- Carries the operator's switches on the front of a lathe's head column, 901 mm above the floor.
- Datum: the panel's centre, seen from the front; x to the right, y up.
- Behind it lies a plastic frame, 164 × 140 mm, with a 134 × 110 window that the column repeats. Four M4 threads in the column at x ±73, y ±61.
- Four standard 22 mm devices: main switch, stop, start, emergency stop. Each has a 29 mm bezel and a contact block 30 wide and 40 high; the emergency button is 40 mm across.
- One reversing switch: 8 mm shaft, body 50 × 42, four M3 screws on a 42 × 28 mm rectangle.
- An earth stud, 7.5 mm across, needs a free place on the back, as 400 V wiring lies behind.
- Pressed by hand, often in a hurry; fine wood dust.
- 300 panels a year.

Five devices have to pass through one window and still be easy to tell apart by hand. The panel is a flat plate of 5052 aluminium, 157 × 133 × 1.5 mm, cut by laser. It leaves 3.5 mm of the frame showing all round.

The two rotary switches sit in the upper row, at x -26 and 26. The three buttons sit below at 40 mm pitch, with the emergency stop at the right-hand end, where no other button stands beyond it. Its 40 mm head clears the start button's bezel by 5.5 mm. Behind the panel the contact blocks keep at least 10 mm between them for wires, and all bodies stay inside the 134 × 110 window.

The 22 mm devices get 22.5 mm holes. The reversing switch gets a 10 mm hole for its shaft and four of 3.4 mm for its screws. The place at x 60, y 0 stays free for the earth stud. Four 4.5 mm corner holes take the M4 screws.

The part in OpenSCAD (millimetres):

```openscad
// Control panel.

$fn = 96;

GA16 = 1.52;
PANEL_W = 164;
PANEL_H = 140;
PANEL_SCREWS = [for (x = [-73, 73], y = [-61, 61]) [x, y]];
CONTROLS = [[-26, 26], [-42, -27], [-2, -27], [38, -27]];  // main switch, stop, start, emergency
REVERSER = [26, 26];
REVERSER_SHAFT = 8;
REVERSER_SCREWS = [for (x = [-21, 21], y = [-14, 14]) [x, y]];
eps = 0.01;


module oblong(w, h, r) {
    offset(r)
        square([w - 2 * r, h - 2 * r], center = true);
}


module holes(d, places, depth) {
    for (p = places)
        translate([p[0], p[1], -eps])
            cylinder(d = d, h = depth + 2 * eps);
}


difference() {
    linear_extrude(GA16)
        oblong(PANEL_W - 7, PANEL_H - 7, 2);
    holes(4.5, PANEL_SCREWS, GA16);
    holes(22.5, CONTROLS, GA16);  // 22 mm devices, IEC 60947-5-1
    holes(REVERSER_SHAFT + 2, [REVERSER], GA16);
    holes(3.4, [for (screw = REVERSER_SCREWS) REVERSER + screw], GA16);
}
```
